- Holds one corner of an equipment frame above a rover's deck. The frame is pinned here, and tips up about this pin for service.
- Datum: the point on the deck directly below the pin's axis. Inboard is toward the rover's middle, along the deck.
- Pin: an M6 screw, horizontal, 20 mm above the deck. It threads into the frame's knuckle, whose flat outer face touches the post.
- Deck threads: two M5, 20 and 38 mm inboard, 6.75 mm sideways from the knuckle's face. The deck is flat for 25 mm outboard.
- Frame at rest: its upright end face lies 10 mm inboard of the pin. Beyond that its underside is 10 mm above the deck.
- Load at the pin: 600 N in any direction.
- Outdoors. Four per rover, 600 a year.

The deck screws lie under the frame, so the post needs a low foot with an upright head at its end. I mill it from 15 mm plate of aluminium 6061-T6, faced down to 13.5 mm.

The foot is 8 mm high, which leaves 2 mm under the frame. Its M5 screws are countersunk, so nothing stands above it. The foot runs 19 mm outboard of the pin, so a downward load presses on the deck and doesn't pry at the screws. A 600 N upward pull puts about 1 kN on the nearer screw.

The head is rounded at 9.5 mm about the pin, on its inboard and upper side. The frame's end face swings round it at 10 mm, and so clears it by 0.5 mm until the frame stands upright; a square corner would block it. The 6.6 mm pin hole keeps at least 5 mm of metal round it. The inside corner has a 3.2 mm radius for the cutter.

The part in build123d (millimetres):

```python
"""Rail post. Its head is round about the pin, so that the rail frame tips up on either pair of pins.
x runs outboard along the deck from the rover's middle, so the brief's datum lies at x = 224; y is the height above the deck, and z = 0 is the middle of the post's thickness."""

import functools
from collections import namedtuple
from build123d import *

DECK_Z = 322
RAIL = 20
RAIL_END = 208
RAIL_TOP = 352
RAIL_Z = RAIL_TOP - RAIL / 2
PIN_Y, POST_T, POST_FOOT, POST_SCREWS = 224, 13.5, 8, (186, 204)
CORNER_WEB = 6
CLEAR = {2: 2.2, 2.5: 2.7, 3: 3.4, 4: 4.5, 5: 5.5, 6: 6.6, 8: 9}
DOWN = (0, 0, -1)
Hole = namedtuple("Hole", "at way d depth tap tap_depth sink ream", defaults=(0, 0, 0, 0))


def clear(at, way, m, depth):
    return Hole(at, way, CLEAR[m], depth)


def sunk(at, way, m, depth, below=0.0):
    """A clearance hole for an ISO 10642 head that ends `below` the face."""
    return Hole(at, way, CLEAR[m], depth, sink=2.24 * m + 2 * below)


def outline(points, plane=Plane.XY, radii=None):
    """A sketch of straight sides; radii rounds corners by their numbers."""
    with BuildSketch(plane) as sketch:
        Polygon(*points, align=None)
        for k, r in (radii or {}).items():
            fillet(sketch.vertices().sort_by_distance((*points[k], 0))[0], r)
    return sketch.sketch


def slab(points, z0, z1, plane=Plane.XY, radii=None, mode=Mode.ADD):
    extrude(outline(points, plane.offset(z0), radii), z1 - z0, dir=plane.z_dir, mode=mode)


def turned(points, radii=None, mode=Mode.ADD):
    revolve(outline(points, Plane.XZ, radii), Axis.Z, mode=mode)


@functools.cache
def hole_shape(d, depth, tap, tap_depth, sink, ream):
    r = (ream or d) / 2
    side = [(sink / 2, 0), (r, sink / 2 - r)] if sink else [(tap / 2, 0), (tap / 2, tap_depth), (r, tap_depth)] if tap else [(r, 0)]
    with BuildPart(mode=Mode.PRIVATE) as bit:
        turned([(0, 0), *side, (r, depth), (0, depth + 0.6 * r)])
    return bit.part


def drill(holes):
    if holes:
        add([Plane(h.at, z_dir=h.way).location * hole_shape(*h[2:]) for h in holes], mode=Mode.SUBTRACT)


POST_HOLES = [sunk((y, POST_FOOT, 0), (0, -1, 0), 5, POST_FOOT + 1) for y in POST_SCREWS] + [clear((PIN_Y, RAIL_Z - DECK_Z, POST_T / 2), DOWN, 6, POST_T + 1)]

r = PIN_Y - RAIL_END - CORNER_WEB - 0.5
back, top = PIN_Y - r, RAIL_Z + r - DECK_Z
with BuildPart() as part:
    slab([(178, 0), (243, 0), (229, top), (back, top), (back, POST_FOOT), (178, POST_FOOT)], -POST_T / 2, POST_T / 2, radii={2: 3, 3: r, 4: 3.2})
    drill(POST_HOLES)

result = part.part
```
